- Purpose: pass charging current from a dock's sprung pin, through the plastic wall of a small robot tile, to a lead inside. Two sit side by side, one for each pole of the supply.
- Datum: the pin's axis, and the floor of the seat in the wall.
- Pin: domed end, 3 mm across, pressing square onto the seat.
- Seat: round, 4.3 mm across, 0.6 mm below the wall's face. The wall is sunk to the same level from there to the slot. Another tile docks flat against that face and must not be touched.
- Way through the wall: a slot from 3.45 to 4.4 mm off the axis, 1.8 mm wide and 1.4 mm deep.
- Lead: 0.6 mm over its insulation, soldered on inside.
- Supply: 5 V, 0.2 A, in cabin air.
- 48 are needed each year.

Copper solders well and is easily bent, and at 48 a year a laser-cut blank needs no tool. The sheet is 0.3 mm thick, so the contact lies 0.3 mm below the wall's face and clears a docked neighbour.

The head is a 4 mm ring with a 1.4 mm hole. A 3 mm dome sinks 0.17 mm into that hole, so it centres itself on the edge and still doesn't reach the plastic.

Bare copper would miss one need. It tarnishes in cabin air, and a pin that presses square doesn't wipe the film away, so charging could become unreliable. Once bent, and before it goes into the wall, the contact is therefore plated with 2 µm of nickel and 0.5 µm of gold, which then also cover the hole's cut edge, where the pin touches. That still solders well and takes up none of the clearances to speak of.

A tail 1.5 mm wide runs out from the ring and bends down, with an inner radius of 0.5 mm, through the slot. Its section of 0.45 mm² carries 0.2 A with ease. The leg ends 4 mm below the seat's floor. The wall takes 1.4 mm of that, so 2.6 mm stands free inside for the solder joint.

The part in CadQuery (millimetres):

```python
"""Charging contact. A ring with a tail along +x, whose leg is bent down through the wall."""

import cadquery as cq

CONTACT_D = 4
CONTACT_HOLE_D = 1.4
CONTACT_T = 0.3  # copper sheet; plated with nickel and gold once bent
TAIL_W, TAIL_REACH, TAIL_BEND_R = 1.5, 4.25, 0.5
LEG_L = 4

bend_x = TAIL_REACH - CONTACT_T - TAIL_BEND_R
tail = (
    cq.Workplane("XZ")
    .moveTo(0, CONTACT_T)
    .lineTo(bend_x, CONTACT_T)
    .tangentArcPoint((TAIL_REACH, -TAIL_BEND_R), relative=False)
    .lineTo(TAIL_REACH, -LEG_L)
    .lineTo(TAIL_REACH - CONTACT_T, -LEG_L)
    .lineTo(TAIL_REACH - CONTACT_T, -TAIL_BEND_R)
    .tangentArcPoint((bend_x, 0), relative=False)
    .lineTo(0, 0)
    .close()
    .extrude(TAIL_W / 2, both=True)
)
contact = (
    cq.Workplane("XY")
    .circle(CONTACT_D / 2)
    .extrude(CONTACT_T)
    .union(tail)
    .faces(">Z")
    .workplane(origin=(0, 0, 0))
    .hole(CONTACT_HOLE_D)
)

result = contact
```
